- Used in pairs, 73 mm apart, in the linkage that swings a paver clamp's side jaw. A cylinder turns the pair, and a link passes the motion on.
- Three parallel 16 mm pins, measured from the fixed pivot with the jaw raised: cylinder rod 65 mm outward and 115 mm down; link 130 mm outward and 159 mm down.
- It swings 64 degrees.
- Worst case, jaw closed and stalled: the rod pulls the pair with 23.6 kN, and the link answers with 17 kN. The link's line of force then passes 72 mm from the rod pin.
- The pins stay still in this part; the neighbours turn on them.
- Grit, rain, no greasing. Four per clamp, 800 a year.

Because nothing turns in it, this can be a plain plate with three holes: 6 mm S355, laser-cut, tumbled and plated. Nothing is welded to it.

The section through the rod pin decides the shape. Each plate takes half the link's force, 8.5 kN, at 72 mm, so the moment there is 0.61 kNm. The rod pin lies 22 mm to one side of the line between the other two. I run the opposite edge straight from pivot to link instead of following the dog-leg. The plate is then about 60 mm deep at that pin, and the stress is roughly 210 MPa with the hole taken out.

The rod pin has a 21 mm radius of metal round it, the others 17 mm. Pin pressure is 11,800 / (16 × 6) = 123 MPa, acceptable where nothing turns. Holes of 16.3 mm let a plated pin go in by hand.

The model, in build123d:

```python
"""Rocker."""

import math
from build123d import *

STOUT = 6
PIN_HOLE = 16.3
ROCKER_PIVOT = (425, 425)
ROCKER_TIP = (555, 266)
ROD_PIN = (490, 310)
BOSS_R = 17


def lever(*bosses):
    """The outline that runs anticlockwise round bosses (x, y, radius); radius 0 is a corner."""
    turns = [math.atan2(b[1] - a[1], b[0] - a[0]) - math.acos((a[2] - b[2]) / math.dist(a[:2], b[:2])) for a, b in zip(bosses, bosses[1:] + bosses[:1])]
    on = lambda boss, turn: (boss[0] + boss[2] * math.cos(turn), boss[1] + boss[2] * math.sin(turn))
    with BuildSketch() as shape:
        with BuildLine():
            for k, boss in enumerate(bosses):
                if boss[2]:
                    ThreePointArc(on(boss, turns[k - 1]), on(boss, turns[k - 1] + (turns[k] - turns[k - 1]) % math.tau / 2), on(boss, turns[k]))
                Line(on(boss, turns[k]), on(bosses[(k + 1) % len(bosses)], turns[k]))
        make_face()
    return shape.sketch


def discs(d, *centres):
    with BuildSketch() as shape:
        with Locations(*centres or [(0, 0)]):
            Circle(d / 2)
    return shape.sketch


def less(point, origin):
    return (point[0] - origin[0], point[1] - origin[1])


tip, rod = less(ROCKER_TIP, ROCKER_PIVOT), less(ROD_PIN, ROCKER_PIVOT)
with BuildPart() as rocker:
    with BuildSketch(Plane.YZ):
        add(lever((0, 0, BOSS_R), (*rod, BOSS_R + 4), (*tip, BOSS_R)))
        add(discs(PIN_HOLE, (0, 0), rod, tip), mode=Mode.SUBTRACT)
    extrude(amount=STOUT / 2, both=True)

result = rocker.part
```
